Background: this part closes the underside of a micro servo, beneath its motor and control board. Positions are in mm from the centre of the joint with the case above, with x towards the output end and z up.

- Needed: 1,000,000 a year.
- Case above: 22.7 × 12.2 outline. Its board opening is 10.2 wide, from x −0.36 to 10.3, with the corners at x 10.3 cut by 3.1.
- Board: 9.9 wide and to be supported at z 0.6; wires hang to z −3.8.
- Motor, x −5.6: end cap 10 across and 8 over flats facing ±x, down to z −2.2. A 3.4 diameter boss reaches z −3.0 and solder tags at y ±3.4 reach z −3.6.
- Four 1 mm screws enter from below at (±9.75, ±4.5), with heads 1.9 diameter × 0.83 that may not protrude.
- Three 1.1 mm lead cores leave side by side at z 0, x 11.35, and must resist a tug.
- The motor must stay seated after a knock.
- Free depth: to z −5, as the servo may be 30 mm high and its output spline ends at z 25.

I make this an ABS moulding, a tray 5 mm high with a 1 mm floor. That leaves 0.4 mm under the motor's solder tags.

Two lips, 0.6 mm wide and 0.6 mm high, enter the board opening with 0.1 mm of side play. They locate the cover, and their tops carry the board. A small ring on the floor ends 0.1 mm below the motor's boss, so a knock cannot push the motor out of its seat.

The screw heads sink into seats 2.0 mm across and 0.85 mm deep. Beside the motor the tray comes close to two of them. Rounding the floor into the walls by 0.5 mm keeps about 0.35 mm of plastic there, which remains the thinnest spot.

Half of a 3.6 × 0.9 mm slot is cut in the rim. With its other half in the case above, it squeezes the 1.1 mm cores and takes the pull.

The model, in build123d:

```python
"""Bottom cover. Origin: the middle of its rim."""

from build123d import *

CASE_L, CASE_W, CORNER_R = 22.7, 12.2, 0.4
SEAM = 5
DECK = 16
DRAFT = 0.5
EDGE_R = 0.2
END_PLAY = 0.1
LEAD_IN = 0.3
EDGE_BREAK = 0.1
MOTOR_X = -5.6
WALL = 1
SIDE_WALL = 1.05
DECK_T = 1.2
PARTITION_T = 1.1
ROOM_L, ROOM_W = CASE_L - 2 * SIDE_WALL, CASE_W - 2 * WALL
SCREW_X = 9.75
SCREW_Y = 4.5
SCREW_HOLE_D = 1.1
SCREW_LAND_D = 1.9
HEAD_SEAT_D = 2
HEAD_SEAT_Z = 0.85
TRAY_R = 0.5  # rounds the bottom cover's floor into its walls, which keeps plastic over the screw heads' seats beside the motor
GUSSET = 3.1  # fills the two corners of the board's room round the screws
LIP_W, LIP_H, LIP_PLAY = 0.6, 0.6, 0.1
SCREWS = [(sx * SCREW_X, sy * SCREW_Y) for sx in (-1, 1) for sy in (-1, 1)]
MOTOR_FLATS = 8
MOTOR_L = 12
MOTOR_PLAY = 0.14
MOTOR_Z = DECK - DECK_T
CAP_BOSS_H = 0.8
MOTOR_REST_D = 3.2
PARTITION_X = MOTOR_X + MOTOR_FLATS / 2 + MOTOR_PLAY + PARTITION_T
EXIT_W, EXIT_H = 3.6, 0.9  # the notch at the lower seam squeezes the cores by 18%, which takes the pull off their joints
UP = (Align.CENTER, Align.CENTER, Align.MIN)
DOWN = (Align.CENTER, Align.CENTER, Align.MAX)


def level(z, x=0):
    """A horizontal plane at height z, with its origin on the axis at x."""
    return Plane.XY.offset(z).shift_origin((x, 0, z))


def drafted(sketch, height, end_radius=0):
    """A prism on a horizontal sketch, up or down, that narrows by the mould's draft; its far edge may be rounded."""
    with BuildPart() as prism:
        extrude(sketch, amount=abs(height), dir=(0, 0, height))
        sides = [face for face in prism.faces() if abs(face.normal_at().Z) < 0.5]
        draft(sides, Plane((0, 0, sketch.center().Z), z_dir=(0, 0, height)), DRAFT)
        if end_radius:
            fillet(prism.edges().group_by(Axis.Z)[-1 if height > 0 else 0], end_radius)
    return prism.part


def lead_in(diameter, size, facing):
    """The cone that chamfers the mouth of a hole at z = 0; facing is 1 if the mouth looks up, -1 if down."""
    with BuildPart() as cone:
        with BuildSketch(Plane.XZ):
            Polygon((0, 0), (diameter / 2 + size, 0), (diameter / 2 - size, -2 * facing * size), (0, -2 * facing * size), align=None)
        revolve(axis=Axis.Z)
    return cone.part


def mouth(sketch, size, facing):
    """The wedge that chamfers the mouth of a pocket with that horizontal outline; facing as for lead_in."""
    with BuildPart() as wedge:
        extrude(offset(sketch, size, kind=Kind.INTERSECTION, mode=Mode.PRIVATE), amount=2 * size, dir=(0, 0, -facing))
        sides = [face for face in wedge.faces() if abs(face.normal_at().Z) < 0.5]
        draft(sides, Plane((0, 0, sketch.center().Z), z_dir=(0, 0, -facing)), 45)
    return wedge.part


def flatted(diameter, flats):
    """The motor's section: round, with two flats that face along x."""
    with BuildSketch() as sketch:
        Circle(diameter / 2)
        Rectangle(flats, 2 * diameter, mode=Mode.INTERSECT)
    return sketch.sketch


def gusseted(x_from, length, width, gusset):
    """The outline of the board or of its room: a rectangle whose two corners at the output end are cut off."""
    with BuildSketch() as sketch:
        with Locations((x_from, 0)):
            Rectangle(length, width, align=(Align.MIN, Align.CENTER))
        chamfer(sketch.vertices().group_by(Axis.X)[-1], gusset)
    return sketch.sketch


lip_l = ROOM_L / 2 - GUSSET - PARTITION_X - 2 * LIP_PLAY
lip_x, lip_y = PARTITION_X + LIP_PLAY + lip_l / 2, ROOM_W / 2 - LIP_PLAY - LIP_W / 2
with BuildPart() as cover:
    with BuildSketch(mode=Mode.PRIVATE) as outline:
        RectangleRounded(CASE_L, CASE_W, CORNER_R)
    add(drafted(outline.sketch, -SEAM, EDGE_R))
    # tray; its long walls are thicker under the lips
    with BuildSketch(mode=Mode.PRIVATE) as tray:
        with Locations((MOTOR_X, 0)):
            add(flatted(ROOM_W, MOTOR_FLATS + 2 * MOTOR_PLAY))
            Rectangle(PARTITION_X - MOTOR_X, ROOM_W, align=(Align.MIN, Align.CENTER))
            Rectangle(ROOM_L / 2 - MOTOR_X, 2 * lip_y - LIP_W, align=(Align.MIN, Align.CENTER))
        add(gusseted(-ROOM_L / 2, ROOM_L, ROOM_W + 2 * WALL, GUSSET + WALL), mode=Mode.INTERSECT)
    add(drafted(tray.sketch, WALL - SEAM, TRAY_R), mode=Mode.SUBTRACT)
    # lead-in for the motor's end cap, which spares a land round the screws
    add(mouth(level(0, MOTOR_X) * flatted(ROOM_W, MOTOR_FLATS + 2 * MOTOR_PLAY), LEAD_IN, 1), mode=Mode.SUBTRACT)
    with Locations(*SCREWS):
        Cylinder(SCREW_LAND_D / 2, LEAD_IN, align=DOWN)
    # lips: they locate the cover in the middle case and carry the board
    with Locations((lip_x, lip_y), (lip_x, -lip_y)):
        Box(lip_l, LIP_W, LIP_H, align=UP)
    chamfer([edge for edge in cover.edges().group_by(Axis.Z)[-1] if abs(edge.center().Y) > lip_y - EDGE_BREAK], EDGE_BREAK)
    # rest that keeps the motor's bush in the deck under a knock
    with BuildSketch(level(WALL - SEAM, MOTOR_X)):
        Circle(MOTOR_REST_D / 2)
        Circle(MOTOR_REST_D / 2 - WALL, mode=Mode.SUBTRACT)
    extrude(amount=MOTOR_Z - MOTOR_L - CAP_BOSS_H - END_PLAY - WALL)
    # screw holes, with the heads sunk
    with Locations(*[(x, y, -SEAM) for x, y in SCREWS]):
        Cylinder(SCREW_HOLE_D / 2, SEAM, align=UP, mode=Mode.SUBTRACT)
        Cylinder(HEAD_SEAT_D / 2, HEAD_SEAT_Z, align=UP, mode=Mode.SUBTRACT)
        with Locations((0, 0, HEAD_SEAT_Z)):
            add(lead_in(SCREW_HOLE_D, EDGE_BREAK, -1), mode=Mode.SUBTRACT)
    # lower half of the lead's exit
    with BuildSketch(Plane.YZ.offset(CASE_L / 2)):
        SlotOverall(EXIT_W, EXIT_H)
    extrude(amount=-2 * WALL, mode=Mode.SUBTRACT)

result = cover.part
```
